Behind the battery of a delivery robot, electronics boards lie on removable shelves between four square posts. A shelf slides in from the back with its board already on it. Datum: the level line of the fixing screws, midway between the posts.
- The posts' inner faces are 191 mm apart. M4 screws come inward through them, 45 mm ahead of and 45 mm behind the middle. No tool reaches the inside.
- Board: 150 × 90 mm, M3 holes on 140 × 80 mm, underside 6 mm below the screw line, with at least 5 mm free under it for solder tails.
- Cables pass in front and behind, so keep within 60 mm of the middle each way.
- Load: 50 N when someone pushes a plug home.
- Quantity: 2,000 a year.

A tray with two upright sides meets all four posts and leaves front and back open for cables. I laser-cut it from 2.28 mm aluminium and bend up both flanges; one sheet then makes the whole part.

The width over the flanges is 190.5 ± 0.3 mm. At the full 191 mm they would fill the gap with no play, and a shelf bent a few tenths too wide would not slide in. Even the widest, at 190.8 mm, goes between the posts; the screws then draw the flanges out to them, by 0.4 mm a side at most. Since nobody can hold a nut inside, each flange has two 5.4 mm holes for M4 press nuts. They sit 16 mm above the underside: the board stands 10 mm up on press-in standoffs, and the screw line is 6 mm higher. That leaves 7.7 mm under the board. The flanges run 9 mm past the nut holes.

A 50 N push at mid-span gives 50 × 191 / 4 = 2,390 N mm. Over the 113 mm depth that is about 24 MPa, so the plate needs no ribs. Four 4.2 mm holes take the standoffs.

CAD program (OpenSCAD, mm):

```openscad
// Shelf. Its underside lies on z = 0, 16 mm below the line of the fixing screws; x = y = 0 is midway between the posts.

$fn = 96;
eps = 0.01;

SHEET = 2.28;
BAR = 19.05;
STANDOFF_D = 4.2;
POST_X = 105;
POST_Y = 165;
SHELF_POST_Y = 75;
SHELF_Y = (POST_Y + SHELF_POST_Y) / 2;
SHELF_L = 113;
SHELF_DROP = 16;
POWER_HOLES = [140, 80];
SIDES = [-1, 1];

NUT_HOLE = 5.4;  // M4 press nut
SHELF_PLAY = 0.225;  // at each side, so that the shelf slides in: 190.5 +- 0.3 over the flanges
SHELF_X = POST_X - BAR / 2 - SHELF_PLAY;
SHELF_H = SHELF_DROP + 9;

// The area within one skin of the folded sheet; r: the radius of that skin at the bends.
module trough(r, top) {
    bend_x = SHELF_X - 2 * SHEET;
    bend_z = 2 * SHEET;
    hull() {
        for (s = SIDES)
            translate([s * bend_x, bend_z]) circle(r);
        translate([-bend_x - r, bend_z])
            square([2 * (bend_x + r), top - bend_z]);
    }
}

// The section of the sheet with both flanges bent up; the inside radius is SHEET.
module folded() {
    difference() {
        trough(2 * SHEET, SHELF_H);
        trough(SHEET, SHELF_H + eps);
    }
}

difference() {
    rotate([90, 0, 0])
        linear_extrude(SHELF_L, center = true)
            folded();

    for (s = SIDES, t = SIDES)
        translate([s * POWER_HOLES[0] / 2, t * POWER_HOLES[1] / 2, -eps])
            cylinder(d = STANDOFF_D, h = SHEET + 2 * eps);

    for (y = [SHELF_POST_Y, POST_Y])
        translate([-POST_X, y - SHELF_Y, SHELF_DROP])
            rotate([0, 90, 0])
                cylinder(d = NUT_HOLE, h = 2 * POST_X);
}
```
